A belt-drive servo motor needs its rotor shaft. Positions are in mm from the motor's mounting face, positive to the rear.

- Pulley: 19 mm bore, 6 x 22 key, from -47 to -20, held by an M6 end screw. A 2 mm guide disc with a 19.3 mm bore sits behind it, from -20 to -18, and needs a stop.
- Front bearing, 25 mm bore: -2 to 10, fitted from the front; it locates the shaft.
- Rotor, 22 mm bore: 20 to 92, fitted from the rear.
- Rear bearing, 15 mm bore: from 101.5, 9 wide.
- Brake disc, 12 mm bore: 116 to 130.
- An encoder holder with a 6 mm spigot, 2.2 long, is bonded into the rear end at 139.3.
- Loads: 8 N m peak, belt about 600 N sideways, up to 4,200 rpm.
- 900 a year.

The sizes step down from a 31 mm collar in the middle, so each neighbour slides on from its own end and stops on a shoulder. The collar, from 10 to 20 mm, separates front bearing and rotor.

I turn it in C45 and grind the bearing, rotor and brake seats. The rotor and brake disc are pressed on with 0.03 and 0.02 mm of interference, so neither needs a key.

The belt pulls 37.5 mm in front of the bearing's middle. There the bending is 600 × 37.5 / 1,534 mm³ = 15 MPa. In the 19 mm end, 8 N m gives 6 MPa of twist, so a plain medium-carbon steel is ample even with the keyseat, 3.5 mm deep.

The shaft is 24.8 mm between pulley and bearing. The bearing passes over it freely, and its front end is the guide disc's stop. The tip has an M6 thread 15 mm deep, and the rear end a 6.1 mm pocket 2.5 mm deep, with room for adhesive.

The model, in CadQuery:

```python
"""Motor shaft."""

import cadquery as cq

BEARING_FIT = 0.006
PRESS = {6: 0.02, 10: 0.02, 12: 0.02, 22: 0.03, 80: 0.09}  # interference, by diameter
PITCH = {3: 0.5, 4: 0.7, 5: 0.8, 6: 1, 8: 1.25, 12: 1.75}
CASING_Z = 126
PULLEY_Z, PULLEY_W, SHAFT_D, KEY_W, KEY_L = 146, 27, 19, 6, 22  # DIN 6885 A 6 x 6
GUIDE_T = 2
SHIELD_Z = (98, 108, 115)
STATOR_Z = (20, 92)
ROTOR_BORE = 22
FRONT_BEARING, FRONT_BEARING_Z = (25, 47, 12, 32), -2  # 6005; the motor's housing holds its outer ring between a shoulder and a circlip
REAR_BEARING = (15, 32, 9, 20.4)
REAR_BEARING_Z = 101.5
BRAKE_L = 24
BRAKE_BORE = 12
SPACER_L = 8
MAGNET_D, MAGNET_T, MAGNET_GAP = 6, 2.5, 2.2
HOLDER_L = 5.5


def tap(body, face, d, depth, spare=3):
    """A blind thread, with its core hole so many pitches deeper."""
    body = body.faces(face).workplane(origin=(0, 0, 0)).hole(d, depth)
    return body.faces(face).workplane(origin=(0, 0, 0)).hole(round(d - PITCH[d], 1), depth + spare * PITCH[d])


SHAFT_END = PULLEY_Z + PULLEY_W - 0.5
KEY_Z = PULLEY_Z + PULLEY_W / 2
KEY_DEPTH = 3.5


def keyseat(z):
    return (
        cq.Workplane("XZ", origin=(0, SHAFT_D / 2 - KEY_DEPTH, z))
        .slot2D(KEY_L, KEY_W, 90)
        .extrude(-(KEY_DEPTH + 1))
    )


BRAKE_END = SHIELD_Z[2] + BRAKE_L
HOLDER_Z = SPACER_L - MAGNET_GAP - HOLDER_L
MOTOR_SHAFT_END = BRAKE_END + HOLDER_Z
FRONT_SEAT_END, REAR_SEAT_END = FRONT_BEARING_Z + FRONT_BEARING[2], SHIELD_Z[2] + 1
BRAKE_SEAT_END = REAR_SEAT_END + 14

tip, shoulder = CASING_Z - SHAFT_END, CASING_Z - PULLEY_Z + GUIDE_T
edge = 0.4

# steps (diameter, from z, to z), from the pulley's end to the brake's
steps = [
    (SHAFT_D, tip, shoulder),
    (FRONT_BEARING[0] - 0.2, shoulder, FRONT_BEARING_Z),
    (FRONT_BEARING[0] + BEARING_FIT, FRONT_BEARING_Z, FRONT_SEAT_END),
    (31, FRONT_SEAT_END, STATOR_Z[0]),
    (ROTOR_BORE + PRESS[ROTOR_BORE], *STATOR_Z),
    (19.5, STATOR_Z[1], REAR_BEARING_Z),
    (REAR_BEARING[0] + BEARING_FIT, REAR_BEARING_Z, REAR_SEAT_END),
    (BRAKE_BORE + PRESS[BRAKE_BORE], REAR_SEAT_END, BRAKE_SEAT_END),
    (10, BRAKE_SEAT_END, MOTOR_SHAFT_END),
]
outline = [(d / 2, z) for d, z0, z1 in steps for z in (z0, z1)]

# outer corners (diameter, z) with room for a chamfer, and the mouth of the magnet's bore
diameters = [0] + [d for d, _, _ in steps] + [0]
corners = [(MAGNET_D + 0.1, MOTOR_SHAFT_END)]
for below, (d, z0, z1), above in zip(diameters, steps, diameters[2:]):
    if d - below > 4.2 * edge:
        corners.append((d, z0))
    if d - above > 4.2 * edge:
        corners.append((d, z1))


def is_corner(e):
    return any(abs(2 * e.radius() - d) < 1e-3 and abs(e.Center().z - z) < 1e-3 for d, z in corners)


shaft = (
    cq.Workplane("XZ")
    .polyline([(0, tip), *outline, (0, MOTOR_SHAFT_END)])
    .close()
    .revolve(360, (0, 0), (0, 1))
    .faces(">Z")
    .workplane(origin=(0, 0, 0))
    .hole(MAGNET_D + 0.1, MAGNET_T)
    .edges("%CIRCLE")
    .filter(is_corner)
    .chamfer(edge)
)
shaft = shaft.cut(keyseat(CASING_Z - KEY_Z))
shaft = tap(shaft, "<Z", 6, 15)

result = shaft
```
